The top wafer in an open rack needs a see-through shield that can't hold a static charge. Datum: the rack's front edge on its centre line, at the ledges that carry the shield; x back, y left.

Side grooves 8.5 mm high run from y ±184.2 to ±193.7 in aluminium plates. The left one starts at x 0, the right one at x 84. Their rear ends are open, but a rear panel at x 387 rises 3 mm above the ledges between y ±179.5 and stops the shield there. M3 set screws come down at y ±188.2: x 19 and 373 on the left, x 111 and 373 on the right. They must hold the shield while it grows and shrinks between 15 and 60 °C.

A wire gate turns about x 31, y −189.7 and sweeps a radius of 50.3 mm through this level; keep clear. The wafer has a radius of 150 mm about x 196. The top frame lies 17 mm below. 1,500 a year.

Antistatic polycarbonate is clear enough to see through and tough. A flat outline at this volume needs no mould, so it is routed from 3 mm sheet. Across the plates its own weight bends it about 1.6 mm, which the 17 mm below allows.

It is 385.4 mm wide in grooves 387.4 mm apart at their roots. From 20 to 60 °C it outgrows the aluminium by about 0.7 mm, so it never jams. The set screws stand in blind seats 5 mm wide and 1.5 mm deep, with 1 mm of play around each 3 mm screw.

The right front corner is cut away to x 93 and y −134. That clears the wire's sweep by at least 5 mm. The cut's inner corner is 169 mm from the wafer's centre, so the wafer stays covered. This corner has an 8 mm radius.

CAD program (CadQuery, mm):

```python
"""Cover."""

import cadquery as cq

WIDTH, LENGTH = 394.4, 387
PLATE_T = 13
INNER = WIDTH / 2 - PLATE_T
HANDS = LEFT, RIGHT = 1, -1
SHEET_R = 1  # corners of panel and cover
NOSE_T = 9.5
COVER_T, COVER_FRONT, COVER_R = 3, 3, 8
COVER_W = 2 * (INNER + NOSE_T) - 2
COVER_CUT_X, COVER_CUT_Y = 93, -134  # room for the retainer's swing
SET_X = {LEFT: (19, 373), RIGHT: (111, 373)}
SET_Y = 4
SEAT_D, SEAT_DEPTH = 5, 1.5  # the set screws' tips stand in seats, which keep the cover in and let it grow

side = COVER_W / 2
cover = (
    cq.Workplane("XY")
    .polyline([(COVER_FRONT, side), (COVER_FRONT, COVER_CUT_Y), (COVER_CUT_X, COVER_CUT_Y),
               (COVER_CUT_X, -side), (LENGTH, -side), (LENGTH, side)])
    .close()
    .extrude(COVER_T)
    .edges("|Z and (not (<Y or >Y))").fillet(COVER_R)
    .edges("|Z and (<Y or >Y)").fillet(SHEET_R)
    .faces(">Z").workplane(origin=(0, 0, COVER_T))
    .pushPoints([(x, hand * (INNER + SET_Y)) for hand in HANDS for x in SET_X[hand]])
    .hole(SEAT_D, SEAT_DEPTH)
)

result = cover
```
